- Carries one filter and funnel of a vacuum filtration manifold on its valve, and drains the filtrate into it.
- Datum: the valve's top face, heights upward.
- Valve: G1/4 port with a 17 mm recess, 1.2 mm deep, for a 13 x 1.5 mm O-ring. The face is 19.5 mm across. Another part lies 10.7 mm down the port.
- Filter support: a 50 mm disc resting at 22.5 mm. Its 44.8 mm skirt hangs 5 mm lower, with an O-ring that seals in a 45 mm bore.
- Funnel: lands at 22.5 mm on a ring from 51.4 to 56.8 mm in diameter.
- Lock ring: M60 internal thread, three starts of 2 mm pitch, from 16.5 to 22.5 mm. Below it, down to 13 mm, is a plain 60.4 mm bore.
- Loads: 50 N sideways at 141 mm. A rough 5 N m on the lock ring must not unscrew the base.
- Passage at least 4 mm. Ethanol, steam at 121 °C, no rust.
- 3,000 a year, three per unit.

The thin place is the thread relief on the shank, 11.2 mm across with a 6.4 mm bore. A push on the rim puts 50 N x 144 mm = 7.2 N m there, or 58 MPa on 123 mm³. I tighten the base to 15 N m, three times what a rough hand gives the lock. That adds about 5.7 kN on 66 mm², or 86 MPa. The sum stays under the 200 MPa or so at which 304 yields.

The whole part is turned from 304 bar, so no weld lies in the wet path. An 8 mm hexagon is broached into the outlet, and a key reaches it from above with the support out. A plain 8 mm pilot runs 2 mm deeper to take the broach's chips.

The floor falls at 15 degrees to the outlet, so it drains. The 45 mm well opens to 46 mm at the top, to lead the O-ring in. The rim is 6 mm high, the full length of the lock's thread, and 6.1 mm thick behind the thread's root. The 10 mm shank stops 0.7 mm short of the part below.

The part in build123d (millimetres):

```python
"""Base."""

from math import radians, tan
from build123d import *

EDGE = 0.5  # chamfer on handled edges
BREAK = 0.2  # chamfer on narrow faces
LEAD_IN = 0.9  # chamfer at the start of a thread
BORE = 6.4  # passage through base and valve
G14 = 13.16
G14_NECK = 11.2
G14_RELIEF = 2.15
PORT_GLAND = 1.2
SEAL_RAMP = 1  # length of the lead-in of a bore that takes an O-ring
BASE_NECK_D, BASE_NECK_H, DISH_D, RIM_Z, RIM_TOP = 19, 9, 50, 16.5, 22.5  # low enough to lie inside the lock ring
SHANK_L = 10
BASE_KEY, BASE_KEY_Z, BASE_PILOT_Z = 8, 5, 3  # a hex key tightens the base to 15 N m, so that the lock cannot undo it
LOCK_D, LOCK_PITCH, LOCK_STARTS, LOCK_LEAD_IN = 60, 2, 3, 1.4  # M60xPh6P2 on the base's rim: one turn frees the funnel
LOCK_LEAD = LOCK_STARTS * LOCK_PITCH
LOCK_CREST, LOCK_ROOT, LOCK_FLAT = 59.8, 57.2, LOCK_PITCH / 8  # class 6e leaves play, since it runs dry
WELL_D, FLOOR_Z, DRAIN_Z = 45, 17.2, 12


def disc(d, z0, z1, mode=Mode.ADD):
    """A cylinder on the z axis."""
    with Locations((0, 0, (z0 + z1) / 2)):
        Cylinder(d / 2, abs(z1 - z0), mode=mode)


def bore(d, z0, z1):
    disc(d, z0, z1, Mode.SUBTRACT)


def turned(*corners, mode=Mode.ADD):
    """Revolves an outline of (diameter, z) corners, closed along the z axis."""
    closed = [(0, corners[0][1]), *corners, (0, corners[-1][1])]
    revolve(Face(Wire.make_polygon([(d / 2, 0, z) for d, z in closed])), Axis.Z, mode=mode)


def rims(builder, *places):
    """The circular edges at each (diameter, z)."""
    circles = builder.edges().filter_by(GeomType.CIRCLE)
    return [e for e in circles for d, z in places if abs(2 * e.radius - d) + abs(e.arc_center.Z - z) < 1e-3]


def lock_thread(root_d, mouth_d, z):
    """Cuts all starts of the spin lock's 60 degree thread, for one lead upward from a groove that crosses +x at z."""
    half = LOCK_FLAT / 2 + abs(mouth_d - root_d) / 2 * tan(radians(30))
    corners = [(root_d / 2, 0, -LOCK_FLAT / 2), (root_d / 2, 0, LOCK_FLAT / 2), (mouth_d / 2, 0, half), (mouth_d / 2, 0, -half)]
    one_turn = Solid.sweep(Face(Wire.make_polygon(corners)), Edge.make_helix(LOCK_LEAD, LOCK_LEAD, root_d / 2), is_frenet=True)
    for k in range(-LOCK_STARTS, LOCK_STARTS + 1):
        add(Pos(0, 0, z + k * LOCK_PITCH) * one_turn, mode=Mode.SUBTRACT)


with BuildPart() as base:
    turned((BASE_NECK_D, 0), (BASE_NECK_D, BASE_NECK_H), (DISH_D, RIM_Z), (LOCK_CREST, RIM_Z), (LOCK_CREST, RIM_TOP))
    disc(G14, -PORT_GLAND, 0)
    disc(G14_NECK, -SHANK_L, 0)
    disc(G14, -SHANK_L, -PORT_GLAND - G14_RELIEF)
    turned((BORE, -SHANK_L), (BORE, DRAIN_Z), (WELL_D, FLOOR_Z), (WELL_D, RIM_TOP - SEAL_RAMP), (WELL_D + 2 * EDGE, RIM_TOP), mode=Mode.SUBTRACT)
    chamfer(rims(base, (G14, -SHANK_L), (LOCK_CREST, RIM_Z)), LEAD_IN)
    chamfer(rims(base, (LOCK_CREST, RIM_TOP)), LOCK_LEAD_IN)
    chamfer(rims(base, (BASE_NECK_D, 0)), BREAK)
    bore(BASE_KEY, BASE_PILOT_Z, FLOOR_Z)
    with BuildSketch(Plane.XY.offset(BASE_KEY_Z)):
        RegularPolygon(BASE_KEY / 2, 6, major_radius=False)
    extrude(amount=FLOOR_Z - BASE_KEY_Z, mode=Mode.SUBTRACT)
    lock_thread(LOCK_ROOT, LOCK_D, RIM_Z)

result = base.part
```
